The open end of a steel tube sits under the edge of a laptop shelf, where hands and knees can find it. Close it.

- Tube: 20 mm square outside, 1.5 mm wall, 2.5 mm outer corners, sawn square and powder coated
- Bore: nominally 17 mm square, with some spread from tube to tube
- Nothing else occupies the last 30 mm of the bore
- Fitted at the factory by a push or a tap, after coating
- Must not fall out in use or catch on clothing
- Carries no load; indoor use
- 20,000 a year, at a cost of cents

Polypropylene is cheap, tough and gives enough to be tapped in, and an injection mould pays at this number.

The cap matches the tube's 20 mm square and its corners. It is 2.5 mm thick, with a 0.8 mm round on its outer edge so that nothing catches.

Behind it an 11 mm spigot, 16.4 mm square at its root, enters the 17 mm bore freely. The grip comes from eight small ribs, two on each side, that stand 0.3 mm beyond the nominal bore. They crush to suit each tube, where a solid plug would be either loose or too tight. The last 2 mm of each rib tapers as a lead-in.

The spigot is hollow, with walls of about 1.5 mm, so it cools evenly and can flex. All faces along the pull have draft.

The part in OpenSCAD (millimetres):

```openscad
// Arm plug.

$fn = 96;

arm_wall = 1.5;
cap_t = 2.5;
// the spigot's depth and wall, and how far the ribs stand beyond the bore
plug_depth = 11;
plug_wall = 1.5;
plug_crush = 0.3;
arm_w = 20;
arm_r = 2.5;
w = arm_w;
h = arm_w;
r = arm_r;
t = arm_wall;

bore_w = w - 2 * t;
bore_h = h - 2 * t;
rib_r = 0.6;
rib_h = 0.3;

eps = 0.01;

// Hulls a round post placed at each corner of a rounded rectangle.
module rounded_rect(width, height, radius) {
    hull()
        for (x = [-1, 1], y = [-1, 1])
            translate([x * (width / 2 - radius), y * (height / 2 - radius), 0])
                children();
}

// Round post from z = 0 down to -depth, narrowing by taper, with a filleted foot.
module filleted_post(radius, depth, taper, fillet_r, steps = 24) {
    arc_x = radius - depth * tan(taper) - fillet_r * tan(45 - taper / 2);
    arc_z = fillet_r - depth;
    rotate_extrude()
        polygon(concat(
            [[0, -depth], [0, 0], [radius, 0]],
            [for (i = [0 : steps])
                let (a = -taper - (90 - taper) * i / steps)
                [arc_x + fillet_r * cos(a), arc_z + fillet_r * sin(a)]]
        ));
}

module cap() {
    rounded_rect(w, h, r)
        filleted_post(r, cap_t, taper = 2, fillet_r = 0.8);
}

module spigot() {
    spigot_r = 2;
    rounded_rect(bore_w - 2 * rib_h, bore_h - 2 * rib_h, spigot_r)
        cylinder(h = plug_depth, r1 = spigot_r, r2 = spigot_r - plug_depth * tan(1));
}

module rib() {
    rib_l = plug_depth - 3;
    lead_l = 2;
    top_r = rib_r - rib_l * tan(0.6);
    cylinder(h = rib_l, r1 = rib_r, r2 = top_r);
    translate([0, 0, rib_l])
        cylinder(h = lead_l, r1 = top_r, r2 = top_r - lead_l * tan(12)); // lead-in
}

module ribs() {
    for (x = [-1, 1], y = [-1, 1]) {
        translate([x * bore_w / 4, y * (bore_h / 2 + plug_crush - rib_r), 0])
            rib();
        translate([x * (bore_w / 2 + plug_crush - rib_r), y * bore_h / 4, 0])
            rib();
    }
}

module pocket() {
    pocket_r = 1.2;
    translate([0, 0, plug_depth + eps])
        rounded_rect(
            bore_w - 2 * (rib_h + plug_wall),
            bore_h - 2 * (rib_h + plug_wall),
            pocket_r
        )
            // the fillet rounds the edges round the pocket's floor
            filleted_post(pocket_r, plug_depth + eps, taper = 1, fillet_r = 0.6);
}

difference() {
    union() {
        cap();
        spigot();
        ribs();
    }
    pocket();
}
```
